Design the floor of a 47 kg power box, 60 a year. Take x rightward and y rearward from the case centre, heights from the floor's underside.
- Feet, from below: M6 at x ±224, y ±150.
- Side walls stand on it, outer faces at x ±264.5, with 23 mm flanges turned inward front and rear: M4 at x ±255, y ±50, ±140.
- Two stiffeners: M4 at x ±41, ±91, y 0, ±140. They bring 670 N from a transformer, at x ±66.
- Front and rear panels bear at y ±180.5: M3 at x ±50, ±150, height 39.
- Tool bracket, rear: M4 at x ±62, ±186, height 10.
- Earth studs, M5: (112, −60), (228, −60), (170, 20).
- Cable posts, M4: (177, −125), (128, −125), (−142, −125), (−187, −125), (0, −45), (−200, −45).

Clean room; the joints must conduct.

The floor has to locate the walls and carry the transformer across to them. I make it a tray of 1.52 mm steel, punched, bent and nickel plated, since paint would flake and insulate the joints.

The side flanges stand outside the walls with 0.5 mm of play, so the wall frame drops in from above. The front and rear flanges are 479 mm long and fit between the walls' flanges, which leave 483 mm.

All flanges are 50 mm high. That takes in the panel screws at 39 mm and the bracket's at 10 mm, whose nuts stay clear of the bend. It also makes beams of the flanges. If one alone took all 670 N, the moment would be 335 N × 198 mm = 66 Nm. At the section with a bracket nut's hole (about 510 mm³) that is 129 MPa, under the steel's 140 MPa yield.

M4 screws pass through 5.5 mm holes, because their patterns depend on bends in the neighbours.

The part in OpenSCAD (millimetres):

```openscad
// Base.

$fn = 96;

T = 1.52;                   // 16 gauge sheet
WIDTH = 529;                // over the walls
DEPTH = 364;                // over the panels
FOOT_H = 20;
FOOT_X = 224;
FOOT_Y = 150;
SIDE = WIDTH / 2;
FACE = DEPTH / 2;
FLANGE_Y = FACE - T;        // where the panels bear
RELIEF = 2;                 // width of a bend relief
PAST_BEND = 1;              // its reach past the bend
LIP_PLAY = 0.5;
EAR_PLAY = 0.3;
REAR_FOLD = 479;
BASE_FLANGE = 50;
EDGE_X = 255;
SILL_XS = [-150, -50, 50, 150];
SILL_Z = 59;
ANCHOR_XS = [-186, -62, 62, 186];
ANCHOR_Z = 30;
SILL_YS = [-140, -50, 50, 140];
HAT_SCREWS = [for (x = [-25, 25], y = [-140, 0, 140]) [x, y]];
CLEARANCE_4 = 5.5;          // roomy: the patterns lie across bends
CLINCH_3 = 4.2;
CLINCH_4 = 5.4;
CLINCH_6 = 8.7;
BAR_AT = [170, -60];
BAR_STUD_PITCH = 116;
EARTH_STUD_AT = [170, 20];
STUD_D = 5;
OUTLET_RUN_Y = -125;
EARTH_RUN_Y = -45;
HAT_X = 66;

// Tie posts on the floor
TIE_POSTS = [
    [177, OUTLET_RUN_Y], [128, OUTLET_RUN_Y],       // ac floor
    [-187, OUTLET_RUN_Y], [-142, OUTLET_RUN_Y],     // dc floor
    [0, EARTH_RUN_Y], [-200, EARTH_RUN_Y],          // earth run
];

length = 2 * (FLANGE_Y - EAR_PLAY);
root = 2 * T + PAST_BEND;
eps = 0.01;

// Each fold: the middle of the flange's outer face, the angle it looks toward, its length
FOLDS = [for (s = [-1, 1]) each [
    [[s * (SIDE + LIP_PLAY + T), 0], 90 - 90 * s, length],
    [[0, s * FLANGE_Y], 90 * s, REAR_FOLD],
]];

// Quarter bend about the common centre of its inner and outer radius
function bend(r, from, to) =
    [for (i = [0:24]) let (a = from + (to - from) * i / 24)
        [-2 * T + r * cos(a), 2 * T + r * sin(a)]];

// An edge turned up, its outer face at x = 0
module fold(length, height) {
    rotate([90, 0, 0])
        linear_extrude(length, center = true)
            polygon(concat(
                [[-root - eps, 0]],
                bend(2 * T, 270, 360),
                [[0, height], [-T, height]],
                bend(T, 360, 270),
                [[-root - eps, T]]
            ));
}

// The flat sheet, cut back to the bends and their reliefs
module floor_sheet() {
    linear_extrude(T)
        difference() {
            square([WIDTH, length], center = true);
            for (f = FOLDS)
                translate(f[0])
                    rotate(f[1])
                        square([2 * root, f[2] + 2 * RELIEF], center = true);
        }
}

// Round holes through the floor
module pierce(points, d) {
    for (p = points)
        translate(p)
            cylinder(d = d, h = 10, center = true);
}

// Round holes through the front or rear flange
module pierce_flange(s, xs, z, d) {
    for (x = xs)
        translate([x, s * FLANGE_Y, z])
            rotate([90, 0, 0])
                cylinder(d = d, h = 10, center = true);
}

difference() {
    union() {
        floor_sheet();
        for (f = FOLDS)
            translate(f[0])
                rotate(f[1])
                    fold(f[2], BASE_FLANGE);
    }

    // Earth studs
    pierce([for (s = [-1, 1]) BAR_AT + [s * BAR_STUD_PITCH / 2, 0]], STUD_D);
    pierce([EARTH_STUD_AT], STUD_D);

    // Clearance holes for the walls, the stiffeners and the tie posts
    pierce([for (s = [-1, 1], y = SILL_YS) [s * EDGE_X, y]], CLEARANCE_4);
    pierce([for (s = [-1, 1], p = HAT_SCREWS) p + [s * HAT_X, 0]], CLEARANCE_4);
    pierce(TIE_POSTS, CLEARANCE_4);

    // Clinch nuts for the feet
    pierce([for (sx = [-1, 1], sy = [-1, 1]) [sx * FOOT_X, sy * FOOT_Y]], CLINCH_6);

    // Clinch nuts for the rear panel and the connector panel
    for (s = [-1, 1])
        pierce_flange(s, SILL_XS, SILL_Z - FOOT_H, CLINCH_3);

    // M4, for the tool frame's anchor bracket
    pierce_flange(1, ANCHOR_XS, ANCHOR_Z - FOOT_H, CLINCH_4);
}
```
